This is the upper half of an insulating pole on a 12 kV outdoor circuit breaker. It encloses the vacuum interrupter and holds both line conductors. Heights count from the joint with the lower half.

- Interrupter in its soft jacket: 93 mm across, from 107 to 277 mm. Its 40 mm stem leaves the top at 301 mm. A guide for its moving stem, 44 mm across, goes into its lower end from below.
- Outlet bar: 40 × 10 mm, its middle at 12 mm, from 24 mm off the axis to the rear. An 8 mm hole crosses it at 64 mm.
- A ring transformer on the bar seats on a flat face 82 mm from the axis.
- A braid, screwed under the bar, and its clamp block move within 47 mm of the axis, up to 70 mm high.
- Lower half: spigot 95.4 mm, 3 mm high; O-ring 103 × 3 mm in its face; five M8 screws on a 126 mm circle.
- Conductor pull: 500 N along the bar, or across the stem.
- Push of the closed contacts: 2,330 N up on the stem.
- Creepage between the conductors: at least 372 mm.
- Rain, frost, −40 to 40 °C.
- 3,600 a year.

One body must insulate, keep out rain and carry the conductors. Epoxy does all three if it is cast round the interrupter, the bar and five threaded inserts, and 3,600 a year pay for a pressure-gelation mould.

The body is 123 mm across, which leaves 15 mm of resin over the jacket. Seven sheds, 148 and 158 mm across, lengthen the surface from collar to stem to about 430 mm. They slope 18° above, to shed water, and 3° below; both slopes help the mould to open.

The chamber for the braid tapers from 96 to 92 mm. On the bar's side it has a flat face, in which the bar lies flush with only its underside and end bare, so the core draws straight down.

Resin fills the bar's cross hole and keys it: 500 N on two sections of 50 mm² is 5 N/mm². The bar passes midway between two inserts, with 10 mm of resin to each.

The closed contacts' 2,330 N is 0.8 N/mm² on the bond round the stem, 40 mm across and 24 mm long, and 470 N on each insert. The resin over the jacket's upper end backs the bond.

CAD program (build123d, mm):

```python
"""Upper housing. Epoxy, cast round the cushioned interrupter, the outlet bar and five inserts. z = 0 is the roof of the breaker's box; the joint with the lower half is at z = 302.
The bar lies flush in a flat side of the chamber, with only its underside and end bare, so the core draws straight down."""

import math
from build123d import *

def polar(radius, angle, about=(0, 0)):
    return (about[0] + radius * math.cos(math.radians(angle)), about[1] + radius * math.sin(math.radians(angle)))


GASKET_T = 2
SPLIT_Z = 302
COLLAR_D = 150
COLLAR_Z = 361
BODY_D = 123
BODY_Z = 370
POLE_H = 603
UPPER_SHED_Z, UPPER_SHED_PITCH, UPPER_SHEDS = 400, 29, (148, 148, 158, 148, 158, 148, 158)
SHED_TIP, SHED_SLOPE, SHED_DRAFT = 2.6, 18, 3
FLANGE_BOLTS = [polar(63, 270 + 72 * k) for k in range(5)]
FLANGE_INSERT = (14, 28)
WAIST = (14, 8)
CHAMBER_D = 96
CHAMBER_Z = 404
THROAT_D = 54
MOULD_DRAFT = 1
BAR_W, BAR_T, BAR_EDGE_R, PAD_HOLE_D, PAD_HOLES = 40, 10, 1.5, 13.5, (20, 60)  # bar end 40
TERMINAL_D = 40
OUTLET_Z, OUTLET_FROM, OUTLET_TO, OUTLET_BOSS_Y, OUTLET_BOSS_W = 314, 24, 262, 82, 64
OUTLET_KEY_Y, OUTLET_KEY_D, OUTLET_THREAD = 64, 8, 8  # the resin runs through the bar and keys it
CT_L = 50
CT_NOSE_L = 12
CT_Y = OUTLET_BOSS_Y + GASKET_T
CT_END_Y = CT_Y + CT_L + CT_NOSE_L
CT_BRACKET_HOLE = 18
STEM_SEAT_D = 32
ENVELOPE_Z = 429
ENVELOPE_L = 130
ENVELOPE_D = 88
SEAL_RING_L = 5
CUSHION_T = 2.5
LOW_CAP_Z, HIGH_CAP_Z = ENVELOPE_Z - SEAL_RING_L, ENVELOPE_Z + ENVELOPE_L + SEAL_RING_L
CAP_T = 1.5
CAP_H = 12
BOTTLE_LOW_Z = LOW_CAP_Z - CAP_H
STEM_COLLAR_D = 40
CAP_LINE = [(STEM_SEAT_D / 2, CAP_H - CAP_T / 2), (30, CAP_H - CAP_T / 2), (36, CAP_T / 2), (ENVELOPE_D / 2, CAP_T / 2)]
SHUNT_SCREWS = [(-10, 32), (10, 32)]
BASE = (Align.CENTER, Align.CENTER, Align.MIN)


def corners_of(sketch, points):
    return [vertex for vertex in sketch.vertices() if any(math.dist((vertex.X, vertex.Y), point) < 0.001 for point in points)]


def outline(*corners, plane=Plane.XY):
    """A face through the corners; a third number rounds that corner."""
    with BuildSketch(plane) as sketch:
        Polygon(*[corner[:2] for corner in corners], align=None)
        for radius in sorted({corner[2] for corner in corners if len(corner) > 2}):
            fillet(corners_of(sketch, [corner[:2] for corner in corners if corner[2:] == (radius,)]), radius)
    return sketch.sketch


def profile(*corners):
    """Half a section, as (radius, z), to revolve about z."""
    return outline(*corners, plane=Plane.XZ)


def sheds(core_d, first_z, pitch, diameters):
    """Corners of a row of sheds, from the bottom up."""
    corners = []
    for k, d in enumerate(diameters):
        z, reach = first_z + k * pitch, (d - core_d) / 2
        corners += [(core_d / 2, z - SHED_TIP / 2 - reach * math.tan(math.radians(SHED_DRAFT)), 2),
                    (d / 2, z - SHED_TIP / 2, 1.4), (d / 2, z + SHED_TIP / 2, 1.4),
                    (core_d / 2, z + SHED_TIP / 2 + reach * math.tan(math.radians(SHED_SLOPE)), 3)]
    return corners


def waisted(d, length):
    """What is cast into resin, up from z = 0: a waist against pulling, a round end. The shank is knurled against turning."""
    r, (near, far) = d / 2, (length - edge for edge in WAIST)
    with BuildPart() as anchor:
        revolve(profile((0, 0), (r, 0), (r, near), (r - 1, near + 1), (r - 1, far - 1), (r, far), (r, length, 3), (0, length)), Axis.Z)
    return anchor.part


def both_ends(corners, low_r):
    """Half a section up the interrupter, from one end's corners (outward, with z from the cap's rim). It begins at low_r, and ends on the fixed stem's collar."""
    crown = corners[0][1]
    return [(low_r, LOW_CAP_Z - crown), *[(r, LOW_CAP_Z - z, *bend) for r, z, *bend in corners],
            *[(r, HIGH_CAP_Z + z, *bend) for r, z, *bend in corners[::-1]], (STEM_COLLAR_D / 2, HIGH_CAP_Z + crown)]


def cushion_corners(low_r):
    return both_ends([(CAP_LINE[1][0] + CUSHION_T, CAP_H + CUSHION_T, 5), (ENVELOPE_D / 2 + CUSHION_T, CAP_T + CUSHION_T, 5)], low_r)


def drafted(height):
    return height * math.tan(math.radians(MOULD_DRAFT))


def make_outlet_bar():
    """Bar 40x10 with round edges: the shunt is screwed under its inner end, and its outer end is a bar end 40"""
    with BuildPart() as bar:
        with BuildSketch(Plane.XZ.offset(-OUTLET_TO)):
            RectangleRounded(BAR_W, BAR_T, BAR_EDGE_R)
        extrude(amount=OUTLET_TO - OUTLET_FROM)
        with Locations(*[(0, OUTLET_TO - from_end) for from_end in PAD_HOLES]):
            Hole(PAD_HOLE_D / 2)
        with Locations(*SHUNT_SCREWS, (0, CT_END_Y + CT_BRACKET_HOLE)):
            Hole(OUTLET_THREAD / 2)
        with Locations((0, OUTLET_KEY_Y)):
            Hole(OUTLET_KEY_D / 2)
    return bar.part


collar, body = COLLAR_D / 2, BODY_D / 2
with BuildPart() as housing:
    revolve(profile((0, SPLIT_Z), (collar, SPLIT_Z, 1.5), (collar, COLLAR_Z, 5), (body, BODY_Z, 6),
                    *sheds(BODY_D, UPPER_SHED_Z, UPPER_SHED_PITCH, UPPER_SHEDS),
                    (body, POLE_H - 5, 15), (TERMINAL_D / 2 + 4, POLE_H), (0, POLE_H)), Axis.Z)
    side, top = OUTLET_BOSS_W / 2, COLLAR_Z - 12  # seat of the transformer
    extrude(profile((-side, SPLIT_Z), (side, SPLIT_Z), (side, top, 16), (-side, top, 16)), OUTLET_BOSS_Y, dir=(0, 1, 0))
    revolve(profile((0, SPLIT_Z), (CHAMBER_D / 2, SPLIT_Z), (CHAMBER_D / 2 - 2, CHAMBER_Z, 8),
                    (THROAT_D / 2 + 0.5, CHAMBER_Z, 2), *cushion_corners(THROAT_D / 2), (STEM_COLLAR_D / 2, POLE_H), (0, POLE_H)), Axis.Z, mode=Mode.SUBTRACT)
    under, over, ceiling = OUTLET_Z - BAR_T / 2, OUTLET_Z + BAR_T / 2, BOTTLE_LOW_Z - CUSHION_T
    with BuildPart():
        extrude(outline((OUTLET_FROM, under), (CHAMBER_D, under), (CHAMBER_D, ceiling), (OUTLET_FROM - drafted(ceiling - over), ceiling),
                        (OUTLET_FROM, over), plane=Plane.YZ), CHAMBER_D / 2, both=True)
        Cylinder(CHAMBER_D / 2 + 1, POLE_H, align=BASE, mode=Mode.INTERSECT)
    with Locations((0, 0, OUTLET_Z)):
        add(make_outlet_bar(), mode=Mode.SUBTRACT)
        with Locations(*SHUNT_SCREWS):  # pins on the core hold the bar, and leave room for the screws
            Cylinder(OUTLET_THREAD / 2, BAR_T + 6, mode=Mode.SUBTRACT)
    with Locations(*[(x, y, SPLIT_Z) for x, y in FLANGE_BOLTS]):
        add(waisted(*FLANGE_INSERT), mode=Mode.SUBTRACT)

result = housing.part
```
